Design the upper half of a small drone's nose: it closes over a tilting camera and its gearmotor, and continues the line of the body's spine.

Datum: the camera's pivot axis at mid-width. The lower half ends 3.0 mm below it, but two tongues rise to the axis, 10 to 11 mm off centre and 7.8 mm wide at the top, carrying the lower halves of the pivot seats. Journals: 5.6 mm left, 3.4 mm right. The gearmotor, 6 mm across, lies crosswise 12.9 mm behind, centred on the joint. It runs from 11.0 mm left to 7.5 mm right of centre; its right-hand 8.5 mm is a gearbox with upright flats front and rear, 5.4 mm apart. On its shaft a pinion 12.5 mm across, 7.9 to 9.9 mm right, reaches forward to the camera's gear, and the pinion's hub ends 10.8 mm right. Two 1.4 mm screws come up 4.4 mm each side, 21.5 mm behind, reaching 4 mm past the joint.

The camera's front, 17.2 mm high and up to 9.7 mm ahead, must stop just past straight up.

The spine's edge is 34.9 mm behind. Its roof is 10.1 mm up there in the middle and 8.8 mm up at its creases, 11.7 mm each side, from which the flanks run down toward 15.7 mm each side at the joint's level. Under it hangs a rib 2.0 mm thick and 15.6 mm wide, lower edge 8.1 mm up. Beside the middle, two sills 8.7 mm up reach 1.0 mm forward. The finished nose slides rearward into place and must not lift there. 200,000 a year.

The joint to the spine is where this part would gape, so its rear edge carries a latch. A tongue 8 mm wide is freed by two slits, each about 3.4 mm deep. From it a hook, 1 mm thick, passes under the spine's rib and snaps up behind it with a 0.75 mm barb. The hook stops the edge from lifting and the two sills stop it from sinking, so the surfaces stay level. The gap at the edge is 0.2 mm at the joint between the halves, and draft widens it to about 0.6 mm at the roof.

Below, the cover forms the upper halves of the pivot seats and fits round the lower half's tongues with 0.05 mm of play. Three ribs press on the gearmotor when the two screws are tightened into their bosses.

The bay's back wall, 8.8 mm behind the pivot, stops the camera just past vertical.

Walls are 0.8 mm PP, injection moulded and parted at the joint. The cheeks are solid at the top, where they are too narrow to core.

CAD program (FreeCAD, mm):

```python
"""Nose cover, in the whole drone's axes: +y is forward, +z up, and the origin is on the floor under the middle of the rotors.
The brief's datum, the pivot axis at mid-width, is at x = 0, y = 49.3, z = 36.6. The chin is the nose's lower half."""

import math
import FreeCAD as App
import Part
from FreeCAD import Vector

NOSE_WALL = 0.8
LINING = 1  # of the camera's bay, which carries the pivots
DRAFT = 1.0
FRAME_Z = 24
NOSE_SEAM_Z = 33.6
NOSE = [(13, 46.6, 11.6, 45.3, 15.6), (23, 47.0, 11.85, 45.65, 15.45), (32, 46.9, 12.0, 45.55, 15.1), (41, 46.4, 12.0, 45.1, 14.5),
        (48, 45.7, 11.85, 44.5, 14.0), (54, 44.7, 11.6, 43.6, 13.5), (59, 43.2, 11.3, 42.2, 13.0)]
JOINT_Y = 14.6
JOINT_GAP = 0.2
BAY_X, BAY_Y, CHEEK_Y, CHEEK_R = 10, 40.5, 58.2, 5
TONGUE_W, SLIT_W, SLIT_L = 8, 1, 3.6
CATCH_Z, CATCH_L, HOOK_T, BARB_H, BARB_L = 44.7, 2, 1, 0.75, 1.5
PIVOT_Y = 49.3
JOURNAL_DS, JOURNAL_PLAY = {-1: 5.6, 1: 3.4}, 0.2  # left and right
MODULE = 0.5
SECTOR_TEETH = 30
PINION_TEETH = 23
GEAR_X = 7.85
GEAR_CENTRES = MODULE * (SECTOR_TEETH + PINION_TEETH) / 2
MESH_ANGLE = 13  # the gearmotor lies this far under the pivot's level
TILT_Y = PIVOT_Y - GEAR_CENTRES * math.cos(math.radians(MESH_ANGLE))
PIVOT_Z = NOSE_SEAM_Z + GEAR_CENTRES * math.sin(math.radians(MESH_ANGLE))
TILT_D, TILT_L, TILT_BOX_L, TILT_FLATS, TILT_X = 6, 18.5, 8.5, 5.4, 7.5
CRADLE_X = (-7, 0.5, 5.5)
CRADLE_GRIP = 0.04
SCREW_L = 5
PILOT_D = 1.1
BOSS_D = 3
COVER_SCREWS = [(-4.4, 27.8), (4.4, 27.8)]
SLOPE = math.tan(math.radians(DRAFT))


def box(x0, x1, y0, y1, z0, z1):
    return Part.makeBox(x1 - x0, y1 - y0, z1 - z0, Vector(x0, y0, z0))


def polygon(points):
    """A closed wire through these points."""
    points = [Vector(*p) for p in points]
    return Part.makePolygon(points + points[:1])


def slab(points, half):
    """A profile of (y, z) points, extruded by half each way along x."""
    return Part.Face(polygon([(-half, y, z) for y, z in points])).extrude(Vector(2 * half, 0, 0))


def post(at, root_z, tip_z, d, draft=DRAFT):
    """A drafted boss, pin or core pin, d across at its tip."""
    h = abs(tip_z - root_z)
    return Part.makeCone(d / 2 + h * math.tan(math.radians(draft)), d / 2, h, Vector(*at, root_z), Vector(0, 0, tip_z - root_z))


def rib(x0, x1, y0, y1, root_z, tip_z, draft=DRAFT):
    """A drafted rib or blade of steel, with these sizes at its tip."""
    grow = abs(tip_z - root_z) * math.tan(math.radians(draft))
    ends = [polygon([(x0 - g, y0 - g, z), (x1 + g, y0 - g, z), (x1 + g, y1 + g, z), (x0 - g, y1 + g, z)]) for g, z in ((grow, root_z), (0, tip_z))]
    return Part.makeLoft(ends, True, True)


def rod(y, z, x0, x1, d):
    """A cylinder along x, with its seam edge underneath."""
    return Part.makeCylinder(d / 2, x1 - x0, Vector(x1, y, z), Vector(-1, 0, 0))


def roof_section(row, wall, climb, low_z):
    """A section across the body: crowned roof, two flanks, and skirts down to low_z. climb is the roof's slope along y."""
    y, crown, crease_x, crease_z, foot_x, foot_z = row
    drop = wall * math.hypot(1, climb)
    lean = (foot_x - crease_x) / (crease_z - foot_z)
    shift = wall * math.hypot(1, lean * math.hypot(1, climb))
    crease = Vector(crease_x + drop * lean - shift, y, crease_z - drop)
    right = [crease, Vector(foot_x - wall, y, foot_z - (shift - wall) / lean), Vector(foot_x - wall + 0.2, y, low_z)]
    path = right + [Vector(-p.x, p.y, p.z) for p in right[::-1]]
    edges = [Part.LineSegment(a, b).toShape() for a, b in zip(path, path[1:])]
    return Part.Wire(edges + [Part.Arc(path[-1], Vector(0, y, crown - drop), crease).toShape()])


def faired(rows):
    """A table of sections with a further row between each two, on the fair curve through their neighbours."""
    beyond = lambda a, b, c: tuple(3 * (u - v) + w for u, v, w in zip(a, b, c))
    run = [beyond(*rows[:3]), *rows, beyond(*rows[:-4:-1])]
    between = [tuple((9 * (b + c) - a - d) / 16 for a, b, c, d in zip(*run[k:k + 4])) for k in range(len(rows) - 1)]
    return [row for pair in zip(rows, between) for row in pair] + [rows[-1]]


def roof(rows, wall):
    rows = faired(rows)
    near = [(rows[max(k - 1, 0)], rows[min(k + 1, len(rows) - 1)]) for k in range(len(rows))]
    sections = [roof_section(row, wall, (b[1] - a[1]) / (b[0] - a[0]), FRAME_Z - 2 - wall) for row, (a, b) in zip(rows, near)]
    return Part.makeLoft(sections, True, False, False, 8)


def pilot(at, mouth_z, depth):
    """A cored pilot hole with its lead-in."""
    return [post(at, mouth_z, mouth_z + depth, PILOT_D - 0.08, 0.6), Part.makeCone(0.75, 0.45, 0.3, Vector(*at, mouth_z))]


def camera_bay(wall):
    """The bay between the cheeks, which opens upwards from the nose's seam; with a wall, the bay and its lining."""
    lining = LINING * wall / NOSE_WALL
    sections = []
    for h in (-1, 15):
        grow = h * math.tan(math.radians(0.6))
        x, y, far, z = BAY_X + lining + grow, BAY_Y - lining - grow, CHEEK_Y + 5 + grow, NOSE_SEAM_Z + h
        r = 1 + wall / 2 + grow
        k = r * (1 - math.sqrt(0.5))
        a, b, c, d = Vector(-x, y + r, z), Vector(-x + r, y, z), Vector(x - r, y, z), Vector(x, y + r, z)
        e, f = Vector(x, far, z), Vector(-x, far, z)
        sections.append(Part.Wire([
            Part.Arc(a, Vector(-x + k, y + k, z), b).toShape(),
            Part.LineSegment(b, c).toShape(),
            Part.Arc(c, Vector(x - k, y + k, z), d).toShape(),
            Part.LineSegment(d, e).toShape(),
            Part.LineSegment(e, f).toShape(),
            Part.LineSegment(f, a).toShape(),
        ]))
    return Part.makeLoft(sections, True, True)


def cheek_ends(wall):
    """All above the seam that lies behind the rounded, chamfered ends of the cheeks."""
    front, top = CHEEK_Y - wall, 43.4 - wall
    side = slab([(0, NOSE_SEAM_Z), (front, NOSE_SEAM_Z), (front - 0.25, top), (front - 20, top + 7), (0, top + 7)], 20)
    corner = Vector(0, front - 0.25, top)
    side = side.makeFillet(CHEEK_R - wall, [e for e in side.Edges if e.CenterOfMass.isEqual(corner, 1e-3)])
    x = BAY_X + 0.9 - 0.4 * wall
    sections = []
    for h in (-1, 18):
        tip, z = front + x - h * math.tan(math.radians(1.5)) * math.sqrt(2), NOSE_SEAM_Z + h
        sections.append(polygon([(-25, 0, z), (25, 0, z), (25, tip - 25, z), (0, tip, z), (-25, tip - 25, z)]))
    return Part.makeLoft(sections, True, True).common(side)


def nose_rear():
    """All that lies behind the nose's rear edge."""
    y = JOINT_Y + JOINT_GAP
    return slab([(0, NOSE_SEAM_Z - 1), (y - SLOPE, NOSE_SEAM_Z - 1), (y + 15 * SLOPE, NOSE_SEAM_Z + 15), (0, NOSE_SEAM_Z + 15)], 25)


def cover_body(wall):
    """The nose above its seam; with a wall, the room in it."""
    body = roof([(*row, NOSE_SEAM_Z - 0.1) for row in NOSE], wall)
    body = body.common(cheek_ends(wall))
    body = body.cut(camera_bay(wall)).cut(nose_rear())
    if wall > NOSE_WALL / 2:  # the cheeks are solid where they are too narrow to core
        body = body.cut([rib(*sorted((side * (BAY_X + 0.6), side * 25)), BAY_Y + 1.5, 70, 50, PIVOT_Z + 2.2) for side in (-1, 1)])
    return body


def gearmotor_room(play):
    """The gearmotor's outline: a round motor, and a gearbox with two flats that key it in its cradle."""
    gearbox = rod(0, 0, -TILT_BOX_L - play, play, TILT_D + 2 * play)
    gearbox = gearbox.common(box(-TILT_BOX_L - 1, 1, -TILT_FLATS / 2 - play, TILT_FLATS / 2 + play, -5, 5))
    return gearbox.fuse(rod(0, 0, -TILT_L - play, -TILT_BOX_L, TILT_D + 2 * play))


def pivot_tongue(play):
    """The part of each cheek's lining that rises from the chin to the pivot's centre."""
    half, ramp = JOURNAL_DS[-1] / 2 + 1.1 + play, 0.8
    tongue = slab([(PIVOT_Y - half - ramp, NOSE_SEAM_Z), (PIVOT_Y + half + ramp, NOSE_SEAM_Z), (PIVOT_Y + half, PIVOT_Z), (PIVOT_Y - half, PIVOT_Z)],
                  BAY_X + LINING + 3 * play)
    return tongue.cut(box(-BAY_X + play, BAY_X - play, 0, 70, 0, 50))


def drive_room():
    """What cover and chin leave free for the pivots, the gearmotor and the pinion."""
    reach = MODULE * (PINION_TEETH + 2) / 2 + 0.4
    pinion = rod(TILT_Y, NOSE_SEAM_Z, GEAR_X - 0.3, BAY_X + LINING + 0.3, 2 * reach).common(box(0, 20, 0, BAY_Y + 1.1, 0, 50))
    seats = [rod(PIVOT_Y, PIVOT_Z, *sorted((0, side * (BAY_X + LINING + 0.3))), d + JOURNAL_PLAY) for side, d in JOURNAL_DS.items()]
    return [*seats, gearmotor_room(-CRADLE_GRIP / 2).translated(Vector(TILT_X, TILT_Y, NOSE_SEAM_Z)), pinion]


def cradles(root_z):
    """Three ribs in each half of the nose, which its screws draw tight on the gearmotor; two of them grip its flats."""
    return [rib(x - NOSE_WALL / 2, x + NOSE_WALL / 2, TILT_Y - TILT_D / 2 - 1.1, BAY_Y - LINING / 2, root_z, NOSE_SEAM_Z, 0.6) for x in CRADLE_X]


def slit(x, y, z, h):
    """A slit from the rear edge at y, with a round end."""
    r, end = SLIT_W / 2, y + SLIT_L - SLIT_W / 2
    a, b, c, d = Vector(x - r, y - SLIT_L, z), Vector(x + r, y - SLIT_L, z), Vector(x + r, end, z), Vector(x - r, end, z)
    outline = Part.Wire([
        Part.LineSegment(a, b).toShape(),
        Part.LineSegment(b, c).toShape(),
        Part.Arc(c, Vector(x, end + r, z), d).toShape(),
        Part.LineSegment(d, a).toShape(),
    ])
    return Part.Face(outline).extrude(Vector(0, 0, h))


rear = JOINT_Y + JOINT_GAP
inside = [post(at, 48, NOSE_SEAM_Z, BOSS_D, 0.6) for at in COVER_SCREWS] + cradles(48)
cover = cover_body(0)
cover = cover.cut(cover_body(NOSE_WALL).cut(inside))
for room in [*drive_room(), pivot_tongue(0.05)]:
    cover = cover.cut(room)
for at in COVER_SCREWS:
    for core in pilot(at, NOSE_SEAM_Z, SCREW_L + 1):
        cover = cover.cut(core)
cover = cover.cut([slit(side * (TONGUE_W + SLIT_W) / 2, rear, CATCH_Z - 1, 4) for side in (-1, 1)])
catch, top = JOINT_Y - CATCH_L - 0.3, CATCH_Z - 0.05
hook = slab([(rear + 1.3, CATCH_Z + 1.5), (rear + 0.12, CATCH_Z + 1.5), (rear + 0.1, top), (catch, top), (catch, top + BARB_H), (catch - 0.3, top + BARB_H),
             (catch - BARB_L, top - 0.1), (catch - BARB_L, top - HOOK_T), (rear + 1.2, top - HOOK_T)], TONGUE_W / 2 - 0.2)
cover = cover.fuse(hook).removeSplitter()

result = cover
Part.show(result)
```
